- Datum: the lower of two rivet axes, which run along y; x points outward, z up. The dish's centre is at x = −200.
- The part joins a carrying grip to the dish's wall, which is 0.5 mm stainless on an oval of 390 × 290 mm.
- The grip's cheeks have their inner faces at y = ±42. Rivets with 3 mm tails pass through at z = 0 and z = 8.
- Between the cheeks a catch swings on the same rivets. Its legs reach out to y = ±40.3 and in to x = −8.3.
- A roller closes the dish's rim after this part is on, and needs everything above z = 12.8 free.
- Load: 112.5 N upward on the grip at x = 22, without lasting bend.
- Washed by hand; partly seen.
- Quantity: 100,000 a year, two to a dish.

The bracket has to spread a grip load over very thin sheet, so it is a shallow channel whose floor follows the wall and whose two sides turn out as ears. It is blanked, formed and pierced from stainless 304, which spot welds to the wall and does not rust.

Its 1.5 mm thickness fits between catch and cheek, and is three times the wall's, the most I allow for a plain spot weld.

It is 17 mm tall and ends at z = 12.5, just under the roller's path. The ears are rounded at 4.5 mm round the rivets, and their 3.1 mm holes are pierced in line through both.

At its root an ear sees 56 N × 35 mm / 72 mm³ = 27 MPa. The floor and the thin wall behind it work harder: I estimate the floor's first yield near 170 N, to be confirmed on a sample.

The part in CadQuery (millimetres):

```python
"""Bracket."""

import cadquery as cq

HALF_LENGTH = 195
HALF_WIDTH = 145
HEIGHT = 100
OVERRUN = 30  # sizes the forms, enough for them to run past the sheet
PIVOT_X = 200
STOP_Z = 8
PLATE_T, BEND_R = 2, 2
LUG_WIDTH = 88
BRACKET_T = 1.5  # three times the shell, the most that a plain spot weld takes
EAR_Y, EAR_R = LUG_WIDTH / 2 - PLATE_T, 4.5  # outside of the bracket's ears, and their corners
TAIL_HOLE = 3.1


def oval(grow):
    return HALF_LENGTH + grow, HALF_WIDTH + grow


def drum(grow, bottom, top):
    return cq.Workplane("XY").workplane(offset=bottom).ellipse(*oval(grow)).extrude(top - bottom)


def bracket_form(t):
    """A channel whose floor follows the wall; its sides give the ears."""
    wall = drum(t, -HEIGHT, HEIGHT).rotate((0, 0, 0), (0, 0, 1), 180).translate((-PIVOT_X, 0, 0))
    return (
        cq.Workplane("XY")
        .box(2 * OVERRUN, 2 * (EAR_Y - t), 2 * OVERRUN)
        .cut(wall)
        .edges("<X")
        .fillet(BEND_R + BRACKET_T - t)
    )


result = (
    cq.Workplane("XZ", origin=(0, -EAR_Y, 0))
    .moveTo(EAR_R - OVERRUN / 2, STOP_Z / 2)
    .rect(OVERRUN, STOP_Z + 2 * EAR_R)
    .extrude(-2 * EAR_Y)
    .edges("|Y and >X")
    .fillet(EAR_R)
    .pushPoints([(0, 0), (0, STOP_Z)])
    .hole(TAIL_HOLE)
    .intersect(bracket_form(0))
    .cut(bracket_form(BRACKET_T))
)
```
